Design the back shell of a toy robot's right arm, from shoulder to elbow. Datum: the shoulder's axis is y = z = 0 with the forearm level, rear is +y, and x counts outward from the toy's middle.

The front shell meets it at y = 0 down to z = −5.8, then on a slant to y = −48, z = −43.3. Two 2.3 mm screws, driven from behind, must hold the arm together: one into the front shell's 4.6 mm boss at x = 40, z = 4, ending at y = 1; one into the fist's 4.5 mm boss at x = 44.3, z = −17.3, ending at y = −46. The fist may be pulled with 67 N.

The shell closes on a pivot with a 7.6 mm neck and a 9.6 mm drum, x = 26 to 35.2. The drum's lug, 4 mm wide and 7.6 mm in radius at x 27.2 to 30.6, must stop the arm 25 degrees below level, against 0.45 N m. A friction ring of 1.5 mm cord, in the drum's 7.3 mm groove at x = 33, must hold the arm where a hand sets it. 200,000 a year.

The fist's boss decides this piece. It lies 31 mm ahead of the slanted seam, inside the front shell. So a pillar 7.2 mm across reaches forward from the elbow to y = −47, and one screw clamps fist, forearm and elbow together. A second, short pillar serves the shoulder.

Each pillar takes in 1 mm of its boss, which locates the shells. Behind that, 1.5 mm of floor carries the screw's head, and a 4.9 mm well leads the screwdriver in.

ABS with 1.5 mm walls, drawn straight back, gives shell, pillars and half bearings in one moulding. The long pillar has 0.6 degrees of draft, so it stays slim enough for the forearm.

A ledge holds the drum endways. A rib meets the lug at 25 degrees; at about 6.2 mm from the axis it takes some 73 N. Another, bored 9.8 mm, grips the friction ring: over the 7.3 mm groove it leaves 1.25 mm for the 1.5 mm cord, a squeeze of 17%.

The model, in CadQuery:

```python
"""Right arm rear. It is drawn as a left arm, with x outward, then mirrored: in the result outward is -x."""

import cadquery as cq
from math import atan2, copysign, cos, hypot, pi, radians, sin, tan

# the shells part at y = 0 and leave their moulds along y
WALL = 1.5
DRAFT = tan(radians(1))
RIB_DRAFT = tan(radians(0.6))
FAR = 300
CLEAR_D = 2.5
WELL_D = 4.9
PILLAR_D = 7.2
SPIGOT, SEAT = 1, 1.5  # a boss enters its pillar; the floor under the screw's head
ARM_SEAM = [(0, 40), (0, -5.8), (-48, -43.3)]  # y and z: the seam follows the upper arm to the elbow
FOREARM_X, FOREARM_Z, WRIST_Y = 44.3, -17.3, -48.5
ELBOW_ROWS = [(-16.2, 1.28, 14.8, 0), (-9.5, 0.95, 13.5, 0.7), (-3.5, 0.55, 11.5, 1.2), (1.5, 0.2, 8.6, 1), (4.5, 0, 5.5, 0)]  # y, lean, radius, outward
TRICEPS_ROWS = [(-14, 39.5, 51, 4.5, 2.2), (-9, 36.8, 53.6, 9, 2.4), (-4, 35.9, 53.1, 11.5, 2.6), (6, 35, 50.5, 12, 2.6)]
PAD_IN_X = 24.2
PAD_ROWS = [(22, -15, 9, 10, 2.3), (29, -15, 13.4, 13.5, 2.3), (37, -15, 14.5, 15.5, 2.3), (44, -15, 13, 16, 2.3),
            (50, -15, 9.3, 14.5, 2.3), (54, -14.5, 4.4, 11.5, 2.3), (56.6, -13.5, -1, 7, 2.3)]
PAD_HEM_Z, PAD_BANDS = -5.6, [(8.5, 0.4), (3.5, 0.8)]  # armour bands: half width, height
PAD_TAIL = [(38, PAD_HEM_Z, 0), (43, -11.5, 3), (54, -11.5, 4), (55, PAD_HEM_Z, 0)]  # runs into the elbow with no undercut
SHIELD = [(PAD_IN_X, 10.6, 1.5), (PAD_IN_X, -5, 2), (29.5, -13, 1), (36, -13, 1), (49, 7, 1), (44.5, 12.9, 7), (35, 15.3, 16)]
PIVOT_NECK_R = 3.8
PIVOT_DRUM_R = 4.8
PIVOT_PLAY = 0.1
PIVOT_DRUM_X = 26
PIVOT_RING_X = 33
PIVOT_END_X = 35.2
POSE_DOWN = 25
POSE_LUG_W = 4
POSE_LUG_R = 7.6
SHOULDER_SCREW = (40, 4)


def outline(corners, y, inset=0):
    """A closed wire at y through corners (x, z, radius), drawn in by inset."""
    spots = [cq.Vector(u, v) for u, v, _ in corners]
    sense = copysign(1, sum(a.cross(b).z for a, b in zip(spots, spots[1:] + spots[:1])))
    bends = []
    for before, spot, after, (*_, radius) in zip(spots[-1:] + spots, spots, spots[1:] + spots[:1], corners):
        a, b = (spot - before).normalized(), (after - spot).normalized()
        turn = atan2(a.cross(b).z, a.dot(b)) * sense
        spot = spot + cq.Vector(-a.y - b.y, a.x + b.x) * (sense * inset / (1 + a.dot(b)))
        r = max(radius - inset * copysign(1, turn), 0.2) if radius else 0
        reach = r * tan(abs(turn) / 2)
        middle = spot + (b - a).normalized() * (r / cos(turn / 2) - r) if r else spot
        bends.append((r, spot - a * reach, middle, spot + b * reach))
    wire = cq.Workplane("XZ", origin=(0, y, 0)).moveTo(bends[0][1].x, bends[0][1].y)
    for k, (r, start, middle, end) in enumerate(bends):
        if k:
            wire = wire.lineTo(start.x, start.y)
        if r:
            wire = wire.threePointArc((middle.x, middle.y), (end.x, end.y))
    return wire.close().val()


def drafted(corners, root, tip, inset=0, draft=DRAFT):
    """An outline that narrows along y from its root to its tip."""
    wires = [outline(corners, root, inset), outline(corners, tip, inset + abs(tip - root) * draft)]
    return cq.Workplane(obj=cq.Solid.makeLoft(wires, True))


def cupped(corners, depth, inset=0):
    """An outline drafted from just beyond the seam to a depth."""
    return drafted(corners, -(1 + inset), depth - inset, inset - (1 + inset) * DRAFT)


def turned(profile, x, z):
    """A profile (radius, y) revolved about the line along y through (x, z)."""
    plane = cq.Plane((x, 0, z), (0, 0, -1), (1, 0, 0))
    return cq.Workplane(plane).polyline(profile).close().revolve(360, (0, 0, 0), (0, 1, 0))


def faceted(solid, point, normal, inset=0):
    """What is left behind a plane."""
    normal = cq.Vector(*normal).normalized()
    plane = cq.Plane(cq.Vector(*point) - normal * inset, normal=normal)
    return solid.cut(cq.Workplane(plane).circle(FAR).extrude(FAR))


def half_oval(low, high, depth, fullness, past):
    """Points of a full-cornered half oval, evenly spaced, that leans in from the seam."""
    half, power, fine = (high - low) / 2, 2 / fullness, []
    for k in range(721):
        c, s = cos(k * pi / 720), sin(k * pi / 720) if k < 720 else 0
        rise = s**power * (depth + past)
        fine.append((low + half + (half - rise * DRAFT) * copysign(abs(c) ** power, c), rise - past))
    run = [0]
    for a, b in zip(fine, fine[1:]):
        run.append(run[-1] + hypot(b[0] - a[0], b[1] - a[1]))
    points = []
    for k in range(1, 16):
        i = next(i for i, s in enumerate(run) if s > run[-1] * k / 16)
        t = (run[-1] * k / 16 - run[i - 1]) / (run[i] - run[i - 1])
        points.append(tuple(a + (b - a) * t for a, b in zip(fine[i - 1], fine[i])))
    return [fine[0], *points, fine[-1]], run[-1] / 16


def hull(rows, axis, inset=0, past=1):
    """One side of a smooth body, lofted along x or z through rows (place, low, high, depth, fullness)."""

    def spot(u, d, at):
        return cq.Vector(at, d, u) if axis == "x" else cq.Vector(u, d, at)

    sections = []
    for k, (at, *sizes, fullness) in enumerate(rows):
        a, b = rows[max(k - 1, 0)], rows[min(k + 1, len(rows) - 1)]
        low, high, depth = (size + way * inset * hypot(1, (b[i] - a[i]) / (b[0] - a[0]))
                            for i, size, way in zip((1, 2, 3), sizes, (1, -1, -1)))
        points, step = half_oval(low, high, depth, fullness, past + inset / 4)
        curve = cq.Edge.makeSpline([spot(u, d, at) for u, d in points],
                                   tangents=[spot(-DRAFT * step, way * step, 0) for way in (1, -1)],
                                   parameters=list(range(17)), scale=False)
        sections.append(cq.Wire.assembleEdges([curve, cq.Edge.makeLine(curve.endPoint(), curve.startPoint())]))
    return cq.Workplane(obj=cq.Solid.makeLoft(sections))


def beyond_arm_seam():
    """All that lies on the other shell's side."""
    corners = ARM_SEAM + [(-FAR, ARM_SEAM[-1][1] - 1), (-FAR, ARM_SEAM[0][1])]
    return cq.Workplane("YZ", origin=(-FAR, 0, 0)).polyline(corners).close().extrude(2 * FAR)


def elbow_section(y, lean, r, out):
    plane = cq.Plane((FOREARM_X + out, y, FOREARM_Z), (0, lean, 1), (0, 1, -lean))
    return cq.Workplane(plane).ellipse(r * hypot(1, lean) + 0.01, r).val()


def arm_skin(inset=0):
    pad = hull(PAD_ROWS[:-1] if inset else PAD_ROWS, "x", inset)
    if not inset:
        for half, height in PAD_BANDS:
            pad = pad.union(faceted(hull(PAD_ROWS, "x", -height), (0, half, 0), (0, 1, 0)))
    hem = [(PAD_IN_X + 1, PAD_HEM_Z, 0), *PAD_TAIL, (62, 4, 0), (62, 30, 0), (PAD_IN_X + 1, 30, 0)]
    pad = pad.intersect(cupped(hem, 40, inset))
    shield = drafted(SHIELD, -11 - inset, 6 - inset, inset - (11 + inset) * DRAFT)
    shield = faceted(shield, (0, 6, PAD_HEM_Z - 0.6), (0, 1, -1), inset)
    shield = faceted(shield, (0, 0, 8), (0, 0.4, 1), inset)
    tail = PAD_TAIL + [(55, -3, 0), (PAD_TAIL[0][0], -3, 0)]
    upper = (
        hull(TRICEPS_ROWS, "z", inset, 4)
        .translate((0, -3, 0))
        .union(drafted(tail, -9 - inset, 0.5, inset - 9.1 * DRAFT - inset * DRAFT))
    )
    forearm = cq.Solid.makeLoft([elbow_section(y - inset * (1 - lean), lean, r - inset * (0.5 + min(lean, 0.5)), out)
                                 for y, lean, r, out in ELBOW_ROWS])
    return shield.union(pad).union(upper).union(cq.Workplane(obj=forearm))


def within():
    """The room up to the middle of a shell's wall, and the other shell's side: it trims ribs and bosses."""
    return arm_skin(WALL / 2).union(beyond_arm_seam())


def pillar(x, z, y=0):
    r = PILLAR_D / 2
    return turned([(0, y), (r, y), (r + 60 * RIB_DRAFT, y + 60), (0, y + 60)], x, z)


def well(x, z, y=0):
    r, floor = WELL_D / 2, y + SPIGOT + SEAT
    return turned([(0, y - 1), (r, y - 1), (r - 0.05, y + SPIGOT), (CLEAR_D / 2, y + SPIGOT), (CLEAR_D / 2, floor), (r, floor),
                   (r + 60 * RIB_DRAFT, floor + 60), (0, floor + 60)], x, z)


def rib(x0, x1, z0, z1, tip=0):
    """A rib that stands on a shell's wall and ends at y = tip."""
    corners = [(x0, z0, 0), (x1, z0, 0), (x1, z1, 0), (x0, z1, 0)]
    return drafted(corners, tip + 45, tip, -45 * RIB_DRAFT, RIB_DRAFT)


def pivot_bore(x0, x1, r):
    return cq.Workplane(cq.Plane((x0, 0, 0), (0, 0, 1), (1, 0, 0))).circle(r).extrude(x1 - x0)


def arm_openings():
    return [pivot_bore(PAD_IN_X - 1, 27, PIVOT_NECK_R + PIVOT_PLAY),
            pivot_bore(PIVOT_DRUM_X - 0.1, PIVOT_END_X + 0.3, PIVOT_DRUM_R + PIVOT_PLAY)]


def arm_fittings():
    """The ledge behind the pivot's drum, the rib that grips its friction ring, and the stop for its lug."""
    turn, half = radians(POSE_DOWN), POSE_LUG_W / 2
    top = POSE_LUG_R * cos(turn) - half * sin(turn) + 0.2
    stop = faceted(rib(PIVOT_DRUM_X - 0.6, PIVOT_RING_X, top - 2.6, top),
                   (0, half * cos(turn), -half * sin(turn)), (0, -cos(turn), sin(turn)))
    bearing = rib(PIVOT_RING_X - 1.6, PIVOT_RING_X + 1.6, -7.4, 16, -3).cut(beyond_arm_seam())
    return [rib(PAD_IN_X + 0.9, PIVOT_DRUM_X + 0.05, -5.5, 6), stop, bearing]


ARM_JOINTS = [(*SHOULDER_SCREW, 0), (FOREARM_X, FOREARM_Z, WRIST_Y + WALL)]  # the lower screw holds the fist too


def make_left_arm_rear():
    shell = arm_skin().cut(beyond_arm_seam()).cut(arm_skin(WALL))
    room = within()
    for feature in [pillar(*joint) for joint in ARM_JOINTS] + arm_fittings():
        shell = shell.union(feature.intersect(room))
    for opening in [well(*joint) for joint in ARM_JOINTS] + arm_openings():
        shell = shell.cut(opening)
    return shell


left = make_left_arm_rear()

result = left.mirror("YZ")
```
